Design the front lower half of a mower's floating shell. It screws up to the hood and moves with it, up to 8.8 mm any way against the chassis. Origin: ground under the drive axle's middle; nose −y, z up; mm.

- Hood edge: z 136, but z 124 within x ±58 at the nose. Its outline runs through (0, −373), (±99, −354), (±149, −287), (±159, −189), (±166, −108).
- Hood bosses for Ø3.9 screws: (±50, −354, 124), (±143, −228, 136), (±147, −130, 136).
- Chassis catches: underside z 137.2, outer edge x ±143.5, 28 wide, centred on y −162. Through them the owner lifts the mower, 80 N.
- Charging plug: comes in from the front, 41 wide, 20 high, centre z 105.
- Drive wheels: radius 96, axle z 96.

Overall width at most 400. It meets stones, kerbs and sun. We build 20,000 a year.

This piece takes the knocks and helps carry the mower, so it has a 3.6 mm wall, injection moulded in ASA for the sun. Beside the catches, where it leans in most, the wall thins to 2.6 mm at the seam. It runs round the nose from wheel to wheel, 360 mm wide, with its lower edge 44 mm above the ground.

The charging window is 62 to 74 mm wide and, up to the hood's edge, 41 mm high. At the plug's height it leaves at least 13 mm on either side, so the plug still enters with the shell 8.8 mm off centre. Closed at z 121, it would leave a strip under the seam only 2.3 mm high, 3.6 mm thick and some 60 mm long. Pushed in at its middle, that strip would yield at 8 × 45 MPa × 5 mm³ / 60 mm = 30 N, too little for a piece that takes knocks. So the window runs up through the skirt's upper edge at z 123.4, and the hood's edge closes it.

Six tabs, 3 mm thick on two gussets each, take the screws. Pads on them hold the seam to the hood open by 0.6 mm. Two more such shelves reach in to x ±134, 9.5 mm under the catches and 1.8 mm below them, so they touch the catches only when somebody lifts. Ending at x ±136, they would reach only 7.5 mm under, less than the shell's 8.8 mm: with the shell pushed fully to one side, one shelf would stand 1.3 mm clear of its catch and wouldn't hold the mower there. At x ±134, 9.5 − 8.8 = 0.7 mm stays under it even then.

The price is that the other shelf's tip meets the chassis's side, at x ±127, after 134 − 127 = 7 mm. For the last 1.8 mm the skirt's wall must bend between its screws, 32 and 66 mm from the shelf, so a push from the side meets more resistance there. The wall bears it: 3 × 1.8 × 3.6 / (2 × 32 × 66) = 0.5% strain, where ASA yields at about 2%. A knock on the wall right beside the shelf goes straight through its tip, whose flat face, 9 × 3 mm between rounded corners, yields at 45 MPa × 27 mm² = 1200 N.

The ends are cut to a 110 mm radius round the axle, 14 mm clear of the wheels. Slides in the mould form window and arches. A lip runs along the lower edge and fades out towards the wheels.

The model, in CadQuery:

```python
"""Skirt."""

import math
import cadquery as cq

AXLE_Z = 96  # also the wheel's radius over its cleats
DRAFT = 0.6
BOSS_R = 4.0
CLEAR_R = 2.2
SHELL_WALL = 3.6
SEAM_Z, TAIL_SEAM_Z, CHIN_Z, SEAM_GAP = 136, 139, 124, 0.6
NOSE_CHIN, TAIL_CHIN, CHIN_RAMP = 58, 90, 13  # half widths of the hood's two tongues
ARCH_R, ARCH_X = 110, 128
RIM = [(0, -373, 8), (40, -371, 8), (70, -365, 8), (99, -354, 8), (126, -330, 10), (149, -287, 12), (157, -239, 16), (159, -189, 21), (160, -145, 22), (166, -108, 16), (168, -80, 7), (168, -40, 4), (168, 10, 4), (168, 60, 4), (166, 107, 4)]
SKIRT_Z = 44
SKIRT_FOOT = [(0, -382), (44, -379), (78, -371), (106, -360), (135, -337), (165, -288), (177, -243), (180, -195), (180, -152), (173, -112), (169, -80)]
SKIRT_LIP_Z, SKIRT_LIP = 55, (4, 4, 4, 4, 4, 4, 4, 4, 3.5, 0.8, 0.4)  # the lip's height, and how far it stands out at each point
SKIRT_BELT = [(0, -376, 111), (41, -373.5, 111), (72, -367, 111), (101, -356, 111), (129, -333, 111), (156, -288, 111), (167, -241, 115), (170, -191, 120), (171, -148, 119), (169, -110, 121), (167.5, -80, 124)]
WINDOW = [(31, 83), (37, 100), (31, 135)]  # the charging window: x, z; it runs up through the skirt's edge, and the hood closes it
SKIRT_SCREWS = [(50, -354, CHIN_Z, -90), (143, -228, SEAM_Z, 0), (147, -130, SEAM_Z, 0)]
TAB = 3
SIDE_SHELF = (140, -162, SEAM_Z, 0)  # its tip, at x 134, stays under the catch when the shell is pushed aside


def tan(degrees):
    return math.tan(math.radians(degrees))


def peg(radius, z0, z1, draft=DRAFT):
    """A boss or a cored hole: radius at z0, narrowing towards z1."""
    points = [(0, z0), (radius, z0), (radius - abs(z1 - z0) * tan(draft), z1), (0, z1)]
    return cq.Workplane("XZ").polyline(points).close().revolve(360, (0, 0, 0), (0, 1, 0))


def slab(width, length, radius, z0, z1, draft=DRAFT, at=(0, 0)):
    """A rounded block: its size at z0, narrowing towards z1."""
    less = abs(z1 - z0) * tan(draft)
    start = cq.Sketch().rect(width, length).vertices().fillet(radius)
    end = cq.Sketch().rect(width - 2 * less, length - 2 * less).vertices().fillet(max(radius - less, 0.3))
    return (
        cq.Workplane("XY", origin=(*at, z0))
        .placeSketch(start, end.moved(cq.Location(cq.Vector(0, 0, z1 - z0))))
        .loft(ruled=True)
    )


def rib(x0, x1, thick, z0, z1, tip=None, draft=DRAFT):
    """A rib along x that stands on z0; its top runs from x0 to tip, if that is given."""
    less = abs(z1 - z0) * tan(draft)
    box = lambda a, b, half: [(a, -half), (b, -half), (b, half), (a, half)]
    return (
        cq.Workplane("XY", origin=(0, 0, z0))
        .polyline(box(x0, x1, thick / 2)).close()
        .workplane(offset=z1 - z0)
        .polyline(box(x0 + less, x1 - less if tip is None else tip, thick / 2 - less)).close()
        .loft(ruled=True)
    )


def across(points, y0, y1):
    """A prism along y whose outline (x, z) is the same on both sides."""
    outline = points + [(-x, z) for x, z in points[::-1]]
    return cq.Workplane("XZ", origin=(0, y1, 0)).polyline(outline).close().extrude(y1 - y0)


def along_x(points, half):
    """A prism of outline (y, z) that reaches half to each side."""
    return cq.Workplane("YZ", origin=(-half, 0, 0)).polyline(points).close().extrude(2 * half)


def placed(shape, places):
    return cq.Workplane("XY").newObject([shape.val().moved(p) for p in places])


def both_sides(half):
    """The points of a half outline that starts on the centre line, with their mirror images before them."""
    return [cq.Vector(-p[0], *p[1:]) for p in half[:0:-1]] + [cq.Vector(*p) for p in half]


def pace(half):
    """Spline parameters for an outline, by its chords; rings that are lofted together share them."""
    points = both_sides([p[:2] for p in half])
    return [sum((b - a).Length for a, b in zip(points[:k], points[1:k + 1])) for k in range(len(points))]


def inset(half, depths):
    """A half outline (x, y, z) moved towards the middle of the mower."""
    out = []
    for k, (p, depth) in enumerate(zip(half, depths if isinstance(depths, (list, tuple)) else [depths] * len(half))):
        a, b = half[max(k - 1, 0)], half[min(k + 1, len(half) - 1)]
        way = cq.Vector(0, 0, 0)
        if k:
            way = way + cq.Vector(p[0] - a[0], p[1] - a[1], 0).normalized()
        if b is not p:
            way = way + cq.Vector(b[0] - p[0], b[1] - p[1], 0).normalized()
        way = (cq.Vector(1, 0, 0) if p[0] == 0 else way).normalized()
        normal = cq.Vector(-way.y, way.x, 0)
        normal = normal * math.copysign(1, normal.dot(cq.Vector(-p[0], -100 - p[1], 0)))
        out.append((p[0] + normal.x * depth, p[1] + normal.y * depth, *p[2:]))
    return out


def bow(half, master):
    """An open ring through both sides of a half outline, closed by its chord."""
    points = both_sides(half)
    return cq.Wire.assembleEdges([cq.Edge.makeSpline(points, parameters=pace(master)), cq.Edge.makeLine(points[-1], points[0])])


def rim_at(rim, z, seam, wall=0.0):
    """The hood's leaning wall at height z."""
    return inset([(x, y, z) for x, y, _ in rim], [(z - seam) * tan(lean) + wall / math.cos(math.radians(lean)) for _, _, lean in rim])


def arches():
    arch = (
        cq.Workplane("XZ", origin=(ARCH_X - 10, 0, AXLE_Z))
        .polyline([(0, 0), (0, 20 - ARCH_R), (10, -ARCH_R), (200, -ARCH_R), (200, 0)]).close()
        .revolve(360, (0, 0, 0), (1, 0, 0))
    )
    return cq.Workplane("XY").newObject([arch.val(), arch.mirror("YZ").val()])


def under_seam(gap=0.0):
    """All that lies below the hood's edge, but for the wheel arches."""
    notch = lambda half, z: [(half + gap / 2, CHIN_Z - gap), (half + gap / 2 + CHIN_RAMP * (z + 4 - CHIN_Z) / (z - CHIN_Z), z + 4 - gap)]
    side = [(-500, -50), (-500, SEAM_Z - gap), (-20, SEAM_Z - gap), (20, TAIL_SEAM_Z - gap), (300, TAIL_SEAM_Z - gap), (300, -50)]
    ramp = lambda y, way: along_x([(y, CHIN_Z - 5), (y - 20 * way, 160), (y + 200 * way, 160), (y + 200 * way, CHIN_Z - 5)], 200)
    return (
        along_x(side, 300)
        .cut(across(notch(NOSE_CHIN, SEAM_Z), -510, -200).intersect(ramp(-335, -1)))
        .cut(across(notch(TAIL_CHIN, TAIL_SEAM_Z), 0, 310).intersect(ramp(118, 1)))
    )


def skirt_body(wall):
    at = lambda z: [(x, y, z) for x, y in SKIRT_FOOT]
    lip = inset(at(SKIRT_LIP_Z), 0.3)
    top = rim_at(RIM[:9] + [(166, -108, 10), (166, -80, 5)], SEAM_Z + 3 + wall, SEAM_Z, -0.4)
    rings = [inset(at(SKIRT_Z - 2 - wall), -0.05 - wall / 40), lip, inset(at(SKIRT_LIP_Z + 5), [d + 0.3 for d in SKIRT_LIP]), SKIRT_BELT, top]
    rings = [[(x, y, z - wall * 0.35 * (0 < k < 3)) for x, y, z in inset(ring, wall)] for k, ring in enumerate(rings)]
    rings = [[*ring[:-1], (ring[-1][0], -80 + wall, ring[-1][2])] for ring in rings]
    return cq.Workplane(obj=cq.Solid.makeLoft([bow(ring, SKIRT_FOOT) for ring in rings], True))


def tab_places(screws):
    return [cq.Location(cq.Vector(side * x, y, z), cq.Vector(0, 0, 1), way if side > 0 else 180 - way) for x, y, z, way in screws for side in (1, -1)]


def screw_tab():
    """A shelf on two gussets; its screw, if it has one, stands at the origin and the wall lies towards +x."""
    gusset = rib(-10, 22, 2, -SEAM_GAP - 1, -24, tip=-4).rotate((0, 0, 0), (0, 0, 1), 180)
    return (
        slab(36, 15, 3, -SEAM_GAP, -SEAM_GAP - TAB, 2, (12, 0))
        .union(gusset.translate((20, 5.8, 0)))
        .union(gusset.translate((20, -5.8, 0)))
    )


def tab_pads(screws):
    """The pads on which the hood's bosses stand, so that the seam stays open; and the screws' holes."""
    return placed(peg(BOSS_R + 0.6, -SEAM_GAP - 1, 0, 3), tab_places(screws)), placed(peg(CLEAR_R + 0.2, -SEAM_GAP - TAB - 1, 1, 1), tab_places(screws))


def window():
    """The opening for the dock's charging plug."""
    rings = []
    for y, out in ((-390, 0.6), (-364, -0.3)):
        half = [(x + out, y, z + out * (z - WINDOW[1][1]) / 20) for x, z in WINDOW]
        outline = half + [(-x, y, z) for x, y, z in half[::-1]]
        face = cq.Face.makeFromWires(cq.Wire.makePolygon([cq.Vector(*p) for p in outline], close=True))
        rings.append(face.fillet2D(4, face.Vertices()).outerWire())
    return cq.Workplane(obj=cq.Solid.makeLoft(rings, True))


pads, holes = tab_pads(SKIRT_SCREWS)
cavity = skirt_body(SHELL_WALL).cut(placed(screw_tab(), tab_places([*SKIRT_SCREWS, SIDE_SHELF])), clean=False)
openings = arches().add(window()).add(across([(300, 0), (300, SKIRT_Z)], -400, 0)).add(holes)

result = (
    skirt_body(0)
    .cut(cavity, clean=False)
    .intersect(under_seam(SEAM_GAP), clean=False)
    .union(pads, clean=False)
    .cut(openings)
)
```
